Between a launcher's fixed column and its throwing head, balls pass through a joint that pans and tilts. Datum: where the pan axis crosses the bore.

- Column faces 26 mm above and below, with bearing holes of 8.3 mm above and 6.3 mm below.
- Pans 22° each way; the column's front stands 13 mm behind the pan axis.
- Pan gear: slides on from above, 31.5 to 38 mm up, onto an 8 mm shaft with flats 6 mm apart; a 2.9 mm screw holds it.
- Head tube: 54.9 mm over its side pads, tilting about an axis 40 mm ahead on shoulder screws, shoulder 4 by 4 mm.
- Tilt clamp: M5 stud on the right as seen from the front, 20 mm behind the tilt axis, with a 10 mm washer; 100 N.
- Tilt ends at 20° down and 30° up, against tube ribs 4 mm ahead of the tilt axis and 25 mm above and below it.
- Balls up to 40.6 mm.
- Loads: 1.0 N m from the gear; head 6 N, up to 57 mm ahead of the tilt axis.
- 4,000 a year.

Two crossed axes and a ball passage in so little room lead to a short rectangular duct with its pan pins moulded on. Its side walls run forward as cheeks for the tilt.

The upper pin is the weak spot. Its flats leave a 6 mm core with a screw hole in it, and 1.0 N m gives about 24 MPa of shear. Glass-filled nylon bears that, and runs on plain plastic bearings with a little grease.

The duct is 45 mm high inside, and two ribs keep the ball in the middle of its width. Collars round the pins leave 0.4 mm of play between the column's faces.

At the pivots the cheeks are 3.5 mm thick, so the 4 mm shoulders don't pinch them. The right cheek has a curved slot, 5.4 mm wide, with a sunk face for the clamp's washer. The duct's front edges above and below are cut so that the tube's ribs meet them at the two tilt limits.

The mould parts through the pins. Three slides form the side holes, the slot and the screw hole.

The part in build123d (millimetres):

```python
"""Pivot guide. A short rectangular duct that pans on two pins; its cheeks carry the tilt pivots, and the right one the slot of the tilt clamp.
The origin is where the pan axis crosses the bore; z points ahead along the bore, y up, and x to the right as seen from the front."""

import math
from build123d import *

BORE_Z = 969
TILT_AHEAD = 40
FEED_Z = 574
TILT_DOWN = 20
TILT_UP = 30
FINE_DRAFT = 0.6
PILOT_D = 2.3
CHANNEL_R = 21.5
BORE_V = BORE_Z - FEED_Z
COLUMN_TOP = BORE_V + 26
PAN_GEAR_Z = 5.5
GUIDE_IN, GUIDE_OUT, CHEEK_IN, CHEEK_OUT, CHEEK_R = 22.5, 25.5, 27.55, 31.5, 10
PAN_PIN_D, PAN_PIN_FLATS, PAN_PIN_TOP, LOWER_PIN_D = 8, 6, 38, 6
TUBE_FROM = 4
STOP_R = 25
PAD_R = 7
PAD_BACK = 12
CLAMP_R, CLAMP_SLOT, CLAMP_FACE, PIVOT_D = 20, 5.4, 30.8, 4  # the clamp grips this far behind the tilt axis; the pivots are DIN 923 M3
PADS = {-1: PAD_BACK, 1: CLAMP_R + PAD_R}


def slope(angle):
    return math.tan(math.radians(angle))


def facing(at, way, x_dir=None):
    """The place at a point with z along way."""
    return Plane(at, x_dir=x_dir, z_dir=way).location


def outline(points, radii=0):
    """A polygon, its corners rounded by one radius or by one each."""
    radii = radii if isinstance(radii, (list, tuple)) else [radii] * len(points)
    with BuildSketch() as sketch:
        with BuildLine():
            Polyline(*points, close=True)
        make_face()
        for point, r in zip(points, radii):
            if r:
                fillet(sketch.vertices().sort_by_distance((*point, 0))[0], r)
    return sketch.sketch


def oblong(x0, x1, y0, y1, r=0):
    return outline([(x0, y0), (x1, y0), (x1, y1), (x0, y1)], r)


def inset(shape, by):
    with BuildSketch() as sketch:
        add(shape)
        offset(amount=-by, kind=Kind.INTERSECTION)
    return sketch.sketch


def drafted(shape, start, end, angle=FINE_DRAFT):
    """A sketch extruded from height start to end. It narrows by the draft angle, or widens if that is negative."""
    neutral, solids = Plane((0, 0, start), z_dir=(0, 0, end - start)), []
    for face in shape.faces():
        prism = Solid.extrude(face.moved(Pos(0, 0, start)), (0, 0, end - start))
        sides = [side for side in prism.faces() if abs(side.normal_at().Z) < 1e-6]
        solids.append(prism.draft(sides, neutral, angle) if angle else prism)
    return solids[0] if len(solids) == 1 else Compound(solids)


def rod(d, start, end, angle=0):
    """A round post or core pin, d across at height start, drafted likewise."""
    plane, h = Plane((0, 0, start), z_dir=(0, 0, end - start)), abs(end - start)
    return Solid.make_cone(d / 2, d / 2 - h * slope(angle), h, plane) if angle else Solid.make_cylinder(d / 2, h, plane)


def boss(d, tip, root):
    return rod(d, tip, root, -FINE_DRAFT)


def flatted(d, flat, both=False):
    """A circle with a flat toward +y, or with two."""
    with BuildSketch() as sketch:
        Circle(d / 2)
        add(oblong(-d, d, -flat if both else -d, flat), mode=Mode.INTERSECT)
    return sketch.sketch


def tilt_stop(angle):
    """How far ahead the duct's top or bottom wall reaches, so that a rib of the head tube meets it at this tilt."""
    return TILT_AHEAD + TUBE_FROM * math.cos(math.radians(angle)) - STOP_R * math.sin(math.radians(angle))


def guide_side_core(side):
    """The pivot hole of a cheek, and on the right the clamp's slot and the face that its washer runs on."""
    place = facing((0, 0, TILT_AHEAD), (side, 0, 0), (0, 0, -1))
    with BuildSketch(mode=Mode.PRIVATE) as slot:
        SlotArc(CenterArc((0, 0), CLAMP_R, -TILT_UP - 1, TILT_UP + TILT_DOWN + 2, mode=Mode.PRIVATE), CLAMP_SLOT)
    clamp = [drafted(slot.sketch, CHEEK_IN - 2, CLAMP_FACE, 0), drafted(inset(slot.sketch, -3), CLAMP_FACE, 50, 0)]
    return [place * core for core in [rod(PIVOT_D + 0.15, CHEEK_IN - 2, 50), *clamp * (side > 0)]]


def guide_top_core():
    return [facing((0, PAN_PIN_TOP, 0), (0, 1, 0)) * boss(PILOT_D - 0.2, -13, 20)]


tip, root = TILT_AHEAD + CHEEK_R, CHEEK_IN - TILT_AHEAD * slope(FINE_DRAFT)
with BuildPart() as part:
    add(drafted(oblong(-CHEEK_OUT, CHEEK_OUT, -GUIDE_OUT, GUIDE_OUT, 4), 0, tip))
    add(drafted(oblong(-root, root, -GUIDE_IN, GUIDE_IN, 1.5), 0, tip, -FINE_DRAFT), mode=Mode.SUBTRACT)
    for side, back in PADS.items():
        add(drafted(oblong(*sorted((side * CHANNEL_R, side * CHEEK_OUT - side)), -1.2, 1.2), 0, TILT_AHEAD - back - 4))  # keeps the ball in the middle
    with BuildSketch(Plane.YZ):
        top, bottom = tilt_stop(TILT_UP), tilt_stop(TILT_DOWN)
        add(outline([(-30, 0), (30, 0), (30, top), (GUIDE_IN - 1, top), (7.5, tip), (-7.5, tip), (1 - GUIDE_IN, bottom), (-30, bottom)], [0, 0, 0, 0, 9, 9, 0, 0]))
    extrude(amount=40, both=True, mode=Mode.INTERSECT)
    for side in (-1, 1):
        with BuildPart(mode=Mode.ADD):
            add(drafted(oblong(-24, 24, *sorted((side * GUIDE_IN, side * GUIDE_OUT))), 0, -7))
            with BuildSketch(Plane.XZ):
                add(outline([(-24, 0), (0, -7.2), (24, 0)], [0, 10, 0]))
            extrude(amount=40, both=True, mode=Mode.INTERSECT)
        with Locations(facing((0, 0, 0), (0, side, 0), (1, 0, 0))):
            add(rod(11, GUIDE_OUT - 1, COLUMN_TOP - BORE_V - (0.4 if side > 0 else 0)))
            add(rod(PAN_PIN_D, GUIDE_OUT, COLUMN_TOP - BORE_V + PAN_GEAR_Z) if side > 0 else rod(LOWER_PIN_D, GUIDE_OUT, GUIDE_OUT + 4))
        add(guide_side_core(side), mode=Mode.SUBTRACT)
    with Locations(facing((0, 0, 0), (0, 1, 0), (1, 0, 0))):
        add(drafted(flatted(PAN_PIN_D, PAN_PIN_FLATS / 2, both=True), GUIDE_OUT, PAN_PIN_TOP, 0))
    add(guide_top_core(), mode=Mode.SUBTRACT)

result = part.part
```
